- Sets how far a shower handle can turn toward hot. An installer pulls it off, turns it and pushes it back, with the cartridge still clamped.
- Heights count from the shoulder it stands on, on the turning lever holder.
- Holder: crown of 72 teeth, 22.96 mm over the tips and 0.6 deep, up to 3.6 mm. Two beads, 5.8 mm wide on ±x, have crests at radius 11.25, 3 mm up.
- Housing, fixed: two opposite stops, 30° wide, radius 11.7 to 13.55, from -3.4 to -0.2 mm. Their meeting edges lie 73° toward hot from the x axis.
- Unshortened hot travel: 55° from mid position.
- Clamp nut around it: 28 mm bore, top at 8.6 mm.
- A 10 mm square stem rises through the middle and tilts 25° along y.
- Torque at the stop: 5 N m. Yearly need: 50,000.

Torque comes in through teeth and leaves through the stops, so the ring needs both, and a way to be gripped inside a 28 mm bore.

The ring is 27.2 mm outside and 2.6 mm high, with internal teeth at 0.17 mm radial play. One tooth is 5 degrees. The tooth tips pass the holder's beads with 0.2 mm of interference, so it snaps on. I mould it in acetal, which gives enough for that and slides well.

Two fingers, 36° wide, hang 3.2 mm below and meet the stops after 55 degrees. Each takes 5,000 / (2 x 12.7) = 197 N on about 5.3 mm², or 37 MPa.

Pliers or fingers need something to hold. Two posts rise to 8.3 mm, below the nut's top, and carry blades that reach inward to radius 7.8. Each ends in a lipped head. They stand 25° off the x axis, beside the stem, so it tilts freely between them.

The red colour marks it as the hot setting.

The model, in CadQuery:

```python
"""Limit ring. Pulled off by its two grips and set back, it takes 5 degrees a tooth off the hot travel. The grips reach in toward the stem, clear of the nut."""

from math import cos, radians, sin, tan
import cadquery as cq

DRAFT = 0.6
NECK_D = 23
NECK_TOP = 84
RING_D = 27.2
RING_Z = 87.4
RING_H = 2.6
RING_PLAY = 0.15
TEETH = 72
TOOTH_H = 0.6
FINGER_HALF = 18
GRIP_ANGLE = 25
GRIP_R, GRIP_T, GRIP_Z, GRIP_TOP, HEAD_W, HEAD_L, HEAD_H = 7.8, 1.6, 91.4, 95.7, 4, 2.8, 1.3


def polar(radius, angle):
    return radius * cos(radians(angle)), radius * sin(radians(angle))


def sectors(inner, outer, half, height):
    """Two opposite ring sectors standing on XY, narrowing upward by the draft on all sides."""
    inset = height * tan(radians(DRAFT))
    band = (
        cq.Workplane("YZ")
        .polyline([(inner, 0), (outer, 0), (outer - inset, height), (inner + inset, height)])
        .close()
        .revolve(360, (0, 0, 0), (0, 1, 0))
    )
    wedge = (
        cq.Workplane("XY")
        .polyline([(0, 0), polar(2 * outer, -half), polar(2 * outer, half)])
        .close()
        .extrude(2 * height, taper=DRAFT)
    )
    sector = band.intersect(wedge)
    return sector.union(sector.rotate((0, 0, 0), (0, 0, 1), 180))


def teeth(radius):
    """The serration that indexes the limit ring; its steep flanks don't ride over each other."""
    return [
        polar(radius - TOOTH_H * deep, (k + share) * 360 / TEETH)
        for k in range(TEETH)
        for share, deep in ((-0.17, 0), (0.17, 0), (0.33, 1), (0.67, 1))
    ]


inner, r, top = NECK_D / 2 + 0.2, RING_D / 2, GRIP_TOP - RING_Z

ring = cq.Workplane("XY").circle(r).extrude(RING_H)
ring = ring.cut(cq.Workplane("XY").polyline(teeth(NECK_D / 2 + RING_PLAY)).close().extrude(RING_H))
ring = ring.cut(
    cq.Workplane("XY")
    .transformed(rotate=(0, 0, GRIP_ANGLE))
    .rect(2 * inner, GRIP_T + 0.7)
    .extrude(RING_H)
)

# fingers below, posts above
fingers = sectors(inner + 0.1, r, FINGER_HALF, RING_Z - NECK_TOP - 0.2).mirror("XY")
posts = (
    sectors(inner + 0.1, r, 10, top - RING_H)
    .rotate((0, 0, 0), (0, 0, 1), GRIP_ANGLE)
    .translate((0, 0, RING_H))
)
ring = ring.union(fingers).union(posts)

# a blade with a lipped head on each post
for length, width, height in ((r - 1 - GRIP_R, GRIP_T, GRIP_TOP - GRIP_Z), (HEAD_L, HEAD_W, HEAD_H)):
    ring = ring.union(
        cq.Workplane("XY", origin=(0, 0, top))
        .polarArray(GRIP_R + length / 2, GRIP_ANGLE, 360, 2)
        .rect(length, width)
        .extrude(-height)
    )

result = ring
```
